Design the clockwise propeller, seen from above, for a four-rotor toy. Two others on the same aircraft turn anticlockwise.

- Shaft: plain, 0.8 mm across, its tip 6.5 mm above the motor's face. Fixed parts round it reach 1.1 mm above that face.
- It turns in a round hole 47 mm across.
- Hover: 0.12 N of thrust at 21,000 rpm from about 0.5 mN·m. Top speed: 30,000 rpm.
- It is pushed on and pulled off by hand, and must always end at the same height.
- It hits walls, furniture and fingers, and should bend before it breaks.
- Assemblers must be able to tell the two hands apart. The clockwise hand is marked by two dots.
- 400,000 a year.

Polypropylene bends and springs back, and it injection moulds hub and blades in one piece.

Two blades span 44 mm, which leaves 1.5 mm to the hole. Their chord reaches about 8.2 mm. The pitch angle falls from 31.5° at the axis by 0.88° for each millimetre of radius, because the outer blade moves faster. The sections are cambered. Measured along the shaft, they are 0.95 mm thick in the middle so that the mould fills, and 0.25 mm at the edges; square to the blade, the middle is about 0.83 mm at the hub and 0.9 mm farther out.

At 30,000 rpm a blade of constant chord would see ρω²R²/2 = 2.1 MPa. The narrower root raises that to 5 MPa at most, which is low for this plastic.

The hub is 3.8 mm across. Three flats in its bore, 0.35 mm from the axis, grip the 0.4 mm radius of the shaft. The bore is blind and 4.9 mm deep, so it stops on the shaft's tip with the hub 0.5 mm clear of the fixed parts. Two pips on each blade's root mark the hand.

CAD program (build123d, mm):

```python
"""Propeller B, clockwise from above. z = 0 is the hub's underside, 1.6 mm above the motor's face; MOTOR_FACE and PROP_Z are heights on the aircraft."""

import math
from build123d import *

SIDES = (1, -1)
DRAFT = 1
LOW = (Align.CENTER, Align.CENTER, Align.MIN)
MOTOR_FACE = 20
SHAFT_OUT = 6.5
PROP_D, PROP_Z = 44, 21.6
HUB_D, HUB_H, HUB_BORE, HUB_GRIP = 3.8, 6, 0.85, 0.7  # three flats in the bore grip the shaft
HUB_DEPTH = MOTOR_FACE + SHAFT_OUT - PROP_Z  # the blind bore bottoms on the shaft's tip
DIMPLE_D, DIMPLE_H = 1.2, 0.3
BLADE_Z, BLADE_CAMBER, BLADE_SPAN, BLADE_SECTIONS = 3, 0.5, 5, 14
BLADE_T, BLADE_EDGE = 0.95, 0.25  # between its thin edges a blade is as thick as the mould needs to fill
AEROFOIL = [(0, 0), (0.07, 0.7), (0.35, 1), (0.7, 0.88), (0.88, 0.55), (1, 0)]  # shares of the chord and of the thickness
BLADE_ROOT_ANGLE, BLADE_TWIST = 31.5, 0.88  # degrees at the axis, and less for each mm of radius
BLADE_ROWS = [(1, 1.4, -1.4), (5, 2.6, -2.3), (10, 3.7, -3.4), (14, 3.9, -3.8), (18, 3.4, -3.4), (20.8, 2.1, -2.1), (PROP_D / 2, 0.5, -0.5)]  # radius, leading and trailing edge
PIPS = {1: 1, -1: 2}  # so many pips on each blade's root, by hand: 1 is anticlockwise from above, -1 clockwise
PIP_D = 0.8
PIP_H = 0.2
PIP_PITCH = 1.4
BLADE_PIP_R = 3.6


def cone(d, z0, z1, draft):
    """Round, d across at z0, narrowing toward z1 by the draft (widening if that is negative)."""
    far = d / 2 - abs(z1 - z0) * math.tan(math.radians(draft))
    return Solid.make_cone(d / 2, far, abs(z1 - z0), Plane((0, 0, z0), z_dir=(0, 0, z1 - z0)))


def pips(hand, first, height):
    """The marks of that hand, in a row along x on a surface of that height."""
    places = [first + k * PIP_PITCH for k in range(PIPS[hand])]
    return [Pos(x, 0, height(x) + PIP_H) * cone(PIP_D - PIP_H, 0, -2 * PIP_H, -25) for x in places]


def blade_mean(r, y):
    """Height of a blade's twisted, cambered mean surface, y toward its leading edge."""
    return BLADE_Z + y * math.tan(math.radians(BLADE_ROOT_ANGLE - BLADE_TWIST * r)) - BLADE_CAMBER * (y / BLADE_SPAN) ** 2


def blade_thickness(r):
    return BLADE_EDGE + (BLADE_T - BLADE_EDGE) * math.sqrt(max(1 - (2 * r / PROP_D) ** 16, 0))


def blade(hand):
    """Aerofoil sections along the radius, which thin toward both edges and the tip."""
    outline = Edge.make_spline([Vector(*row) for row in BLADE_ROWS])
    with BuildPart() as wing:
        for r, front, rear in (outline @ (1 - (1 - k / BLADE_SECTIONS) ** 1.3) for k in range(BLADE_SECTIONS + 1)):
            stations = [(front + (rear - front) * along, BLADE_EDGE + (blade_thickness(r) - BLADE_EDGE) * share) for along, share in AEROFOIL]
            top, bottom = ([(hand * y, blade_mean(r, y) + s * thick / 2) for y, thick in stations] for s in SIDES)
            with BuildSketch(Plane.YZ.offset(r)):
                with BuildLine():
                    Spline(*top)
                    Line(top[-1], bottom[-1])
                    Spline(*bottom[::-1])
                    Line(bottom[0], top[0])
                make_face()
        loft()
        add(pips(hand, BLADE_PIP_R, lambda r: BLADE_Z + blade_thickness(r) / 2 - 0.1))
    return wing.part


hand = -1

with BuildPart() as prop:
    Cylinder(HUB_D / 2, BLADE_Z, align=LOW)
    add(cone(HUB_D, BLADE_Z, HUB_H, DRAFT))
    fillet(prop.edges().group_by(Axis.Z)[-1], 0.7)
    with PolarLocations(0, 2):
        add(blade(hand))
    with BuildSketch():
        Circle(HUB_BORE / 2)
        RegularPolygon(HUB_GRIP / 2, 3, major_radius=False, mode=Mode.INTERSECT)
    extrude(amount=HUB_DEPTH, mode=Mode.SUBTRACT)
    add([cone(DIMPLE_D, HUB_H, HUB_H - DIMPLE_H, 30), cone(1.1, 0, 0.5, 30)], mode=Mode.SUBTRACT)

result = prop.part
```
